- Takes the motor's torque into the first planetary stage of a robot joint: 1.33 N m at peak, up to 2,160 rpm.
- Stations in mm, rearward from a thrust washer (3 x 6) through which the first carrier may bear on the shaft's end; it needs 0.05 of end play.
- Three planets, 36 teeth, module 0.5, 20°, axes 13.5 out, at 0.25 to 4.25. The ratio needs 18 teeth here.
- A snap ring with an Ø11.1 opening at 5.35 to 6.15; the shaft comes in through it from the front.
- Two ball bearings 5 x 13 x 4, at 6.15 to 10.15 and 11.15 to 15.15. A wave washer 5.1 x 7.6, 0.5 high when fitted, presses on the front one.
- Rotor hub, aluminium, its bore from 15.15 to 18.95. The first 0.3 is a mouth, Ø5.2 at its narrowest, that passes over the full journal; the two-flat bore starts behind it, at 15.45.
- A slowly turning rod of Ø2.015 runs along the whole axis; its Ø3 magnet starts at 19.45.
- 1,500 a year.

The rod on the axis makes this a hollow shaft. A Ø2.5 bore leaves 0.24 mm round the rod.

Pinion and shaft are one piece, which keeps the teeth true to the journal without a joint. The pinion is Ø10 over its tips and stays 0.8 mm in front of the snap ring; only the shoulder, the wave washer and the journal go through the ring. It is 4.5 long, so it covers the 4 mm planets at either end of the play. A Ø7.4 shoulder behind it carries the wave washer, and a Ø4.99 journal slides into both bearings.

The hub drives the shaft through two flats, 4 mm across, and their shoulders stop it. This is the weakest section. Taken as a tube of Ø4 with the Ø2.5 bore, it sees 1,330 x 2/21.3 = 125 MPa of shear.

The flanks see √(0.175 x 26 x 206,000/1.03) = 950 MPa at peak, so the steel is 16MnCr5. It is turned, milled and hobbed, then the teeth are case-hardened and the journal is ground.

CAD program (CadQuery, mm):

```python
"""Sun shaft. Its front end is at z = 0, 0.05 behind the thrust washer's face, and +Z runs rearward.

A size named ..._Z is a station behind the actuator's mounting face.
"""

from math import acos, cos, pi, radians, sin, tan
import cadquery as cq

LEAD_IN = 0.3
MODULE = 0.5
PRESSURE_ANGLE = 20
SUN_TEETH = 18
SUN_THINNING = 0.008
PLANET_ANGLE = 30
OUTPUT_FACE, INPUT_FACE = 9, 4
SUN_TIP_D = MODULE * (SUN_TEETH + 2)
WASHER_T = 0.2
END_PLAY = 0.05  # at each side of a planet
RUNNING_GAP = 0.3
MAIN_W = 6
MAIN_Z = 2.5
SMALL_BORE = 5
SMALL_W = 4
JOURNAL_D = SMALL_BORE - 0.01  # g5: the bearings slide on
JOURNAL_SHOULDER_D = 7.4
SNAP_GROOVE_W = 0.9
SNAP_LAND = 0.6
MAIN_END_Z = MAIN_Z + MAIN_W
CARRIER_Z = MAIN_END_Z + SNAP_GROOVE_W + SNAP_LAND
OUTPUT_PLANET_Z = CARRIER_Z + WASHER_T + END_PLAY
BACK_PLATE_Z = OUTPUT_PLANET_Z + OUTPUT_FACE + END_PLAY + WASHER_T
PLATE_T = 2.5
FIRST_CARRIER_Z = BACK_PLATE_Z + PLATE_T + RUNNING_GAP
PIN_COLLAR_T = 0.5
INPUT_PLANET_Z = FIRST_CARRIER_Z + PLATE_T + PIN_COLLAR_T
INPUT_SUN_FACE = 4.5
SUN_BORE = 2.5  # passes over the bare sensing rod
SUN_WASHER_T = 0.5
WASHER_SEAT_DEPTH = 0.25
SUN_WASHER_Z = FIRST_CARRIER_Z + PLATE_T - WASHER_SEAT_DEPTH
SUN_SHAFT_Z = SUN_WASHER_Z + SUN_WASHER_T + END_PLAY
RING_END_Z = INPUT_PLANET_Z + INPUT_FACE + 0.2
PARTITION_Z = RING_END_Z + 0.2
FLOOR_Z = PARTITION_Z + 1.5
STACK = 9
END_TURN = 1.6
STATOR_Z = FLOOR_Z + 0.5 + END_TURN
HUB_WEB_Z = STATOR_Z + STACK + END_TURN + 0.4
HUB_END_Z = HUB_WEB_Z + 1.2
POST_GROOVE_Z = PARTITION_Z + SNAP_LAND
FRONT_BEARING_Z = POST_GROOVE_Z + SNAP_GROOVE_W
SPACER_T = 1
REAR_BEARING_Z = FRONT_BEARING_Z + SMALL_W + SPACER_T
HUB_Z = REAR_BEARING_Z + SMALL_W
WAVE_FITTED = 0.5
SHAFT_FLATS = 4  # across the two flats that drive the sun shaft; the hub is pressed on flats and arcs alike, with compound
SENSE_T = 1.5
SENSE_Z = HUB_END_Z - SENSE_T
SHAFT_END_Z = SENSE_Z


def polar(r, angle):
    """The point r out along a ray."""
    return r * cos(radians(angle)), r * sin(radians(angle))


def half_section(points):
    """(diameter, z) corners as a profile to revolve."""
    return cq.Workplane("XZ").polyline([(d / 2, z) for d, z in points]).close()


def toothed(count, tip_d, foot_d, root_d, thinning, start):
    """Involute teeth, the first centred on the angle `start`; the flanks run from foot_d to tip_d."""
    alpha = radians(PRESSURE_ANGLE)
    base = MODULE * count * cos(alpha)

    def half_tooth(d):
        roll = acos(min(base / d, 1))
        return ((pi * MODULE / 2 - thinning) / (MODULE * count) + tan(alpha) - alpha - tan(roll) + roll) * 180 / pi

    mid_d, step = (foot_d + tip_d) / 2, 360 / count
    foot, mid, tip = (half_tooth(d) for d in (foot_d, mid_d, tip_d))
    outline = cq.Workplane("XY").moveTo(*polar(foot_d / 2, start - foot))
    for k in range(count):
        a = start + k * step
        outline = (
            outline
            .threePointArc(polar(mid_d / 2, a - mid), polar(tip_d / 2, a - tip))
            .threePointArc(polar(tip_d / 2, a), polar(tip_d / 2, a + tip))
            .threePointArc(polar(mid_d / 2, a + mid), polar(foot_d / 2, a + foot))
            .threePointArc(polar(root_d / 2, a + step / 2), polar(foot_d / 2, a + step - foot))
        )
    return outline.close()


def gear(count, thinning, start):
    """A hobbed wheel with round roots."""
    pitch = MODULE * count
    root = pitch - 2.5 * MODULE
    foot = max(pitch * cos(radians(PRESSURE_ANGLE)), root + 0.6 * MODULE)
    return toothed(count, pitch + 2 * MODULE, foot, root, thinning, start)


def sun(profile):
    """A hollow pinion on its journal, with a lead-in for the sensing rod; a tooth points to each planet."""
    length = profile[-1][1]
    blank = half_section([
        (SUN_BORE, LEAD_IN), (SUN_BORE + 2 * LEAD_IN, 0),
        *[(d + (d == SUN_TIP_D), z) for d, z in profile],
        (SUN_BORE, length),
    ]).revolve(360, (0, 0, 0), (0, 1, 0))
    return blank.intersect(gear(SUN_TEETH, SUN_THINNING, PLANET_ANGLE).extrude(length))


SHAFT_SHOULDER_AT, SHAFT_FLAT_AT, SHAFT_LENGTH = (z - SUN_SHAFT_Z for z in (FRONT_BEARING_Z - WAVE_FITTED, HUB_Z + LEAD_IN, SHAFT_END_Z))
SUN_SHAFT_PROFILE = [
    (SUN_TIP_D - 2 * LEAD_IN, 0), (SUN_TIP_D, LEAD_IN), (SUN_TIP_D, INPUT_SUN_FACE), (JOURNAL_SHOULDER_D, INPUT_SUN_FACE), (JOURNAL_SHOULDER_D, SHAFT_SHOULDER_AT),
    (JOURNAL_D, SHAFT_SHOULDER_AT), (JOURNAL_D, SHAFT_LENGTH - LEAD_IN), (JOURNAL_D - 2 * LEAD_IN, SHAFT_LENGTH)]

# two flats, each with a lead-in; the hub stops on their shoulders
flat = SHAFT_FLATS / 2
flat_cut = (
    cq.Workplane("XZ")
    .polyline([(flat, SHAFT_FLAT_AT), (SMALL_BORE, SHAFT_FLAT_AT), (SMALL_BORE, SHAFT_LENGTH), (flat - LEAD_IN, SHAFT_LENGTH), (flat, SHAFT_LENGTH - LEAD_IN)])
    .close()
    .extrude(SMALL_BORE, both=True)
)
shaft = sun(SUN_SHAFT_PROFILE).cut(flat_cut).cut(flat_cut.mirror("YZ"))

result = shaft
```
